- Job: table stand for three small solar models; turned over, the hull of a toy airboat.
- Datum: centre of the open rim, z up as a stand, bow toward −x.
- On top, as a stand: a mast with a 5.2 mm foot, 7.5 mm long, near the middle; a leg's fork, 7.6 × 2.4 mm and 4.6 mm long; a 4.4 mm wide strut that clips on 2.5 mm bars at two places.
- Inside, as a hull: 2.5 mm pegs, 4.4 mm long, at x 40.5, y ±18.5, seated at z 4; the same fork at x 33.6, seated at z 2; a 2.5 mm peg, 3.5 mm long, at x −29, seated at z 12.6.
- Loads: a 43 g windmill with its hub 151 mm above the table; pegs pushed with 26 N.
- Afloat: 40 g in all, sides 10 mm clear of still water.
- Room: 155 × 100 × 40 mm.
- 200,000 a year.

Standing and floating ask for the same thing, a wide, light shell. I mould it in ABS, 121 × 61 × 23.5 mm with 1.1 mm walls. Its level sections under water average roughly 40 cm², so 40 g sinks it about 10 mm and leaves about 13 mm of side.

The leg and the strut share one slot along the stern half, with the two bars across it. Afloat, that slot is a hole in the bottom, so walls enclose it up to z 2, far above the waterline. The mast's socket and the peg sockets are blind for the same reason.

The sides slope by 9° and every socket points up or down, so the mould opens straight. Openings in the slot's floor let the core reach under the bars and the leg's seat; they lie about 20 mm above the hull's bottom. A bead stiffens the rim.

The model, in CadQuery:

```python
"""Base: the stand, and turned over the airboat's hull; the slot is walled far above the waterline, so no water gets in."""

import cadquery as cq
from math import cos, radians, tan

WALL = 1.1
LAND = 2.9  # the length over which a flat seat grips; the rest of it has draft
DRAFT = 1.0
GRIP = 0.1  # how tight a seat is whose jaws or walls spring (here the leg's fork)
PLUG_GRIP = 0.05  # how tight flats and ribs are on a peg: 17 to 26 N by hand, and nothing yields; the core pins are fitted at tool trial
SLIP = 0.08  # the play of a bore where it only guides
RIB_R = 2.0  # low, broad ribs in the flat seats
LEAD = 0.3  # lead-in chamfer
PEG = 2.5  # feet, mast tip and chassis peg
PEG_LENGTH = 3.5
PEG_BOSS = 4.6
BAR = 2.5  # hinge bars for the strut
STRUT_SLOT = 4.7
BELLY = 7.4
BELLY_SOCKET_X = 3.5
WING_BOSS_Y, WING_BOSS_DROP = 18.5, 5.5
LEG_HEIGHT = 33.0
REAR_LEG_PEG_X = 3.0
REAR_LEG_BLOCK, REAR_LEG_PEG = 3.9, 4.4
POST_GUIDED = 0.8  # of that peg, in the chassis and the hull
TONGUE, TONGUE_X = (7.6, 2.4, 4.6), 6.4
BASE_LENGTH, BASE_WIDTH, BASE_HEIGHT = 121.0, 61.0, 23.5
BASE_BOW, BASE_CORNER, BASE_TRANSOM_BULGE = 42.0, 10.0, 3.5
BASE_BEAD = (1.2, 1.6)
BASE_SLOPE = 9.0
BASE_CROWN = [(-64, 9.0), (-48, 16.2), (-32, 20.8), (-16, 23.2), (0, 24.0), (16, 24.0), (32, 23.4), (48, 22.0), (64, 19.4)]
BASE_CAMBER, BASE_SHOULDER = 6.0, 4.5
MAST_X = -1.0
TRUNK_X, TRUNK_FLOOR, STERN_SILL = 14.0, 2.0, 12.4
PYLON_X, PYLON_SEAT = 13.0, 22.0
BASE_BARS = [(27.2, 0, 19.0), (51.5, 0, 16.0)]  # for the windmill's strut and the plane's
BOAT_WING_X = 43.5
BOAT_CHASSIS_X, BOAT_CHASSIS_SEAT = -29.0, 12.6
BOAT_SHAFT_Z = TRUNK_FLOOR - (LEG_HEIGHT - PEG_LENGTH) - BELLY
MAST_FOOT, MAST_COLLAR = (5.2, 7.5), (9.0, 1.5)
MAST_GUIDED = 3.8  # the base only guides this much of the foot, and grips the rest


def slab(x, y, z, draft):
    """A block between the limits x and y, drawn from z[0] to z[1] and narrowing by the draft."""
    length, width, height = abs(x[1] - x[0]), abs(y[1] - y[0]), z[1] - z[0]
    narrowing = 2 * abs(height) * tan(radians(draft))
    return (
        cq.Workplane("XY", origin=((x[0] + x[1]) / 2, (y[0] + y[1]) / 2, z[0]))
        .rect(length, width)
        .workplane(offset=height)
        .rect(length - narrowing, width - narrowing)
        .loft(ruled=True)
    )


def turned(profile, at=(0, 0)):
    """A round feature on an upright axis, from its (radius, z) corners."""
    return (
        cq.Workplane("XZ")
        .polyline([(0, profile[0][1]), *profile, (0, profile[-1][1])])
        .close()
        .revolve(360, (0, 0, 0), (0, 1, 0))
        .translate((*at, 0))
    )


def boss(d, z, at=(0, 0), draft=DRAFT):
    """Diameter d at its free end z[1], wider at its root z[0]."""
    return turned([(d / 2 + abs(z[1] - z[0]) * tan(radians(draft)), z[0]), (d / 2, z[1])], at)


def ribbed(at, size, ribs, z):
    """A rectangular hole of this size from z[0] to z[1], less a low rib on each of the given centres."""
    hole = cq.Workplane("XY", origin=(*at, z[0])).rect(*size).extrude(z[1] - z[0])
    return hole.cut(cq.Workplane("XY", origin=(0, 0, z[0])).pushPoints(ribs).circle(RIB_R).extrude(z[1] - z[0]))


def socket(d, z, at=(0, 0), lead=LEAD, grip=PLUG_GRIP, guided=0.0):
    """A hole for a peg of diameter d, with a round lead-in at its mouth z[0]. Of its six flats only every other one grips, so the wall
    between them can bend; over the length guided from the mouth, none does."""
    down = 1 if z[1] > z[0] else -1
    across_corners = (d + SLIP) / cos(radians(30))
    loose = cq.Workplane("XY", origin=(0, 0, z[0])).polygon(6, across_corners).extrude(down * (guided or GRIP))
    flats = (
        cq.Workplane("XY", origin=(0, 0, z[0]))
        .polygon(3, (d - grip) / cos(radians(60)))
        .extrude(z[1] - z[0])
        .rotate((0, 0, 0), (0, 0, 1), 90)
    )
    hole = (
        cq.Workplane("XY", origin=(0, 0, z[0]))
        .polygon(6, across_corners)
        .extrude(z[1] - z[0])
        .intersect(flats)
        .union(loose)
        .union(turned([(d / 2 + lead, z[0]), (d / 2 - GRIP, z[0] + down * (lead + GRIP))]))
    )
    return hole.translate((*at, 0))


def cross_bar(d, at, half):
    return cq.Workplane("XZ", origin=(at[0], half, at[2])).circle(d / 2).extrude(2 * half)


def both(half):
    return -half, half


def around(middle, size):
    return middle - size / 2, middle + size / 2


def tongue_socket(at, z):
    """The pocket for a front leg's fork, with its mouth at z[0]: its ends spring the two prongs together, and ribs steady their sides."""
    x, y, rib = around(at[0], TONGUE[0] + SLIP), around(at[1], TONGUE[1] + SLIP), (TONGUE[1] - PLUG_GRIP) / 2 + RIB_R
    land = z[1] + (LAND if z[0] > z[1] else -LAND)
    ribs = [(at[0] + along, at[1] + across) for along in both(TONGUE[0] / 3) for across in both(rib)]
    seat = ribbed(at, (TONGUE[0] - GRIP, TONGUE[1] + SLIP), ribs, (z[1], land))
    return seat.union(slab(x, y, (land, z[0]), -DRAFT))


def base_plan(z, inset):
    half, bow, stern = BASE_WIDTH / 2 - inset, inset - BASE_LENGTH / 2, BASE_LENGTH / 2 - inset
    shoulder, corner = BASE_BOW - BASE_LENGTH / 2, stern - BASE_TRANSOM_BULGE
    outline = (
        cq.Workplane("XY", origin=(0, 0, z))
        .moveTo(shoulder, 0)
        .ellipseArc(shoulder - bow, half, 90, 270, startAtCurrent=False)
        .lineTo(corner, -half)
        .threePointArc((stern, 0), (corner, half))
        .close()
    )
    plan = cq.Face.makeFromWires(outline.val())
    corners = sorted(plan.Vertices(), key=lambda v: v.X)[-2:]
    return plan.fillet2D(BASE_CORNER + 3 - inset, corners).outerWire()


def base_body(inset=0.0):
    """Sloping sides under a crown that falls toward the bow, with a flat for the airboat to lie on."""
    sections = []
    for x, z in BASE_CROWN:
        edge = z - inset - BASE_CAMBER
        section = (
            cq.Workplane("YZ", origin=(x, 0, 0))
            .moveTo(-32, edge)
            .lineTo(-32, -1)
            .lineTo(32, -1)
            .lineTo(32, edge)
            .threePointArc((0, z - inset), (-32, edge))
            .close()
        )
        sections.append(section.val())
    foot, top = BASE_BEAD[0] + inset, BASE_HEIGHT + 2
    sides = cq.Solid.makeLoft([base_plan(0, foot), base_plan(top, foot + top * tan(radians(BASE_SLOPE)))], True)
    body = (
        cq.Workplane(obj=sides)
        .intersect(cq.Workplane(obj=cq.Solid.makeLoft(sections)))
        .faces(">Z")
        .edges()
        .fillet(BASE_SHOULDER - inset)
    )
    above = cq.Workplane("XY", origin=(0, 0, BASE_HEIGHT - inset)).box(150, 80, 10, centered=(True, True, False))
    return body.cut(above)


BOAT_LEG_X = BOAT_WING_X - BELLY_SOCKET_X
BOAT_POSTS = [(BOAT_WING_X - REAR_LEG_PEG_X, side * WING_BOSS_Y) for side in (1, -1)]
BOAT_POST_SEAT = BOAT_SHAFT_Z + WING_BOSS_DROP + LEG_HEIGHT - PEG_LENGTH + REAR_LEG_BLOCK
PYLON_BLOCK_X = PYLON_X + TONGUE_X + TONGUE[0] / 2 + WALL
PYLON_BLOCK_Z, BOAT_BLOCK_Z = PYLON_SEAT - TONGUE[2] - 0.2, TRUNK_FLOOR + TONGUE[2] + 0.2


def trunk_windows():
    """The openings through which the core reaches the pylon's seat and the strut's bar."""
    return [slab((TRUNK_X, PYLON_BLOCK_X), both(STRUT_SLOT / 2 + 0.15), (PYLON_BLOCK_Z, 0), -DRAFT / 2),
            *(slab(around(x, BAR + 0.2), both(STRUT_SLOT / 2 + 0.15), (z, 0), -DRAFT / 2) for x, _, z in BASE_BARS)]


top = BASE_HEIGHT
inner = (
    slab((TRUNK_X - 1.3, BASE_LENGTH / 2), both(STRUT_SLOT / 2 + 1.3), (TRUNK_FLOOR, top), -DRAFT / 2)
    .union(boss(MAST_FOOT[0] + 2.8, (top, top - MAST_FOOT[1] - 1.6), (MAST_X, 0)))
    .union(boss(PEG_BOSS, (top, BOAT_CHASSIS_SEAT), (BOAT_CHASSIS_X, 0)))
)
for at in BOAT_POSTS:
    inner = inner.union(boss(PEG_BOSS + 0.2, (top, BOAT_POST_SEAT), at))
inner = (
    inner
    .union(slab(around(BOAT_POSTS[0][0], 1.0), both(WING_BOSS_Y), (BOAT_POST_SEAT + 1, top), -DRAFT / 2))
    .intersect(base_body(WALL / 2))
)

base = (
    cq.Workplane(obj=base_plan(0, 0))
    .toPending()
    .extrude(BASE_BEAD[1])
    .faces(">Z")
    .edges()
    .fillet(0.9)
    .union(base_body())
    .cut(base_body(WALL))
    .union(inner)
    .cut(slab((TRUNK_X, BASE_LENGTH / 2 - 5), both(STRUT_SLOT / 2 + 0.15), (top + 1, TRUNK_FLOOR + WALL), DRAFT / 2))
    .cut(slab((BASE_LENGTH / 2 - 9, BASE_LENGTH), both(STRUT_SLOT / 2 + 0.15), (top + 1, STERN_SILL), DRAFT / 2))
    .union(slab((TRUNK_X - 0.2, PYLON_BLOCK_X), both(STRUT_SLOT / 2 + 0.4), (PYLON_BLOCK_Z, PYLON_SEAT), DRAFT))
    .union(slab(around(BOAT_LEG_X - TONGUE_X, TONGUE[0] + 2.2), both(STRUT_SLOT / 2 + 0.4), (TRUNK_FLOOR + 0.5, BOAT_BLOCK_Z), DRAFT))
)
for window in trunk_windows():
    base = base.cut(window)
for at in BASE_BARS:
    base = base.union(cross_bar(BAR, at, STRUT_SLOT / 2 + 0.6))
base = (
    base
    .cut(tongue_socket((PYLON_X + TONGUE_X, 0), (PYLON_SEAT, PYLON_BLOCK_Z)))
    .cut(tongue_socket((BOAT_LEG_X - TONGUE_X, 0), (TRUNK_FLOOR, BOAT_BLOCK_Z)))
    .cut(socket(MAST_FOOT[0], (top, top - MAST_FOOT[1] - 0.4), (MAST_X, 0), 0.5, guided=MAST_GUIDED))
    .cut(socket(PEG, (BOAT_CHASSIS_SEAT, BOAT_CHASSIS_SEAT + 5.6), (BOAT_CHASSIS_X, 0)))
)
for at in BOAT_POSTS:
    base = (
        base
        .cut(socket(PEG, (BOAT_POST_SEAT, BOAT_POST_SEAT + REAR_LEG_PEG + 0.2), at, guided=POST_GUIDED))
        .cut(boss(1.9, (BOAT_POST_SEAT, top - 5.5), at))
    )
base = base.cut(
    cq.Workplane("XY", origin=(MAST_X, 0, top))
    .circle(MAST_COLLAR[0] / 2 + 0.7)
    .circle(MAST_COLLAR[0] / 2 - 0.4)
    .extrude(-0.25)
)

result = base
```
